Design one of the two supports that hold a 1,950 kg, 298 kW motor above the deck of a hammer mill; 20 mills a year need 40. Taking the deck's top and the motor's centreline as zero, the undersides of the feet lie 129 mm up, of which 2 mm goes to a shim 100 mm wide and 120 mm long, and each support takes two feet with holes for M24 at 292 mm to either side, while the deck offers M24 threads at 385 mm to either side, reached only from above, and is flat out to 490 mm. Each foot presses down with 4.8 kN, and a start in either direction adds or takes off 3.3 kN (3.83 kN·m over 584 mm and two supports), in a dusty hall.

Between deck and shims there are 127 mm to fill, and a 127 x 127 x 8 mm square tube in S235 has that height as it comes. It only needs sawing to 864 mm, drilling and painting.

The holes for the feet go through the top wall alone and those for the deck through the bottom wall alone. Each bolt then clamps a single 8 mm wall and cannot squeeze the tube. The ends stay open, so a spanner reaches the deck bolts 47 mm inside and the foot nuts 140 mm inside. All four holes are 26 mm.

The top wall is the weak place, because it spans 111 mm between the sides. Under 4.8 + 3.3 = 8.1 kN, spread over the 95 mm that are flat between the tube's corners, it bends with 8,100 x (111/4 - 95/8) = 129 N·m. Beside the hole 94 mm of the shim's length is left, which gives 129,000 / (94 x 8² / 6) = 129 MPa, against a yield of 235.

CAD program (CadQuery, mm):

```python
"""Motor riser."""

import cadquery as cq

MOTOR_FEET = (635, 584)
RISER, RISER_WALL, RISER_L, RISER_BOLT_Y = 127, 8, 864, 385


def either(size):
    return -size, size


CLEAR = {4: 4.5, 5: 5.5, 6: 6.6, 8: 9, 10: 11, 12: 13.5, 16: 17.5, 20: 22, 24: 26}  # clearance holes

bore = (
    cq.Workplane("XY", origin=(0, 0, RISER / 2))
    .box(RISER - 2 * RISER_WALL, RISER_L, RISER - 2 * RISER_WALL)
    .edges("|Y")
    .fillet(RISER_WALL)
)

riser = (
    cq.Workplane("XY", origin=(0, 0, RISER / 2))
    .box(RISER, RISER_L, RISER)
    .edges("|Y")
    .fillet(2 * RISER_WALL)
    .cut(bore)
    .copyWorkplane(cq.Workplane("XY", origin=(0, 0, RISER)))
    .pushPoints([(0, y) for y in either(MOTOR_FEET[1] / 2)])
    .hole(CLEAR[24], RISER_WALL)
    .copyWorkplane(cq.Workplane("XY", origin=(0, 0, RISER_WALL)))
    .pushPoints([(0, y) for y in either(RISER_BOLT_Y)])
    .hole(CLEAR[24], RISER_WALL)
)

result = riser
```
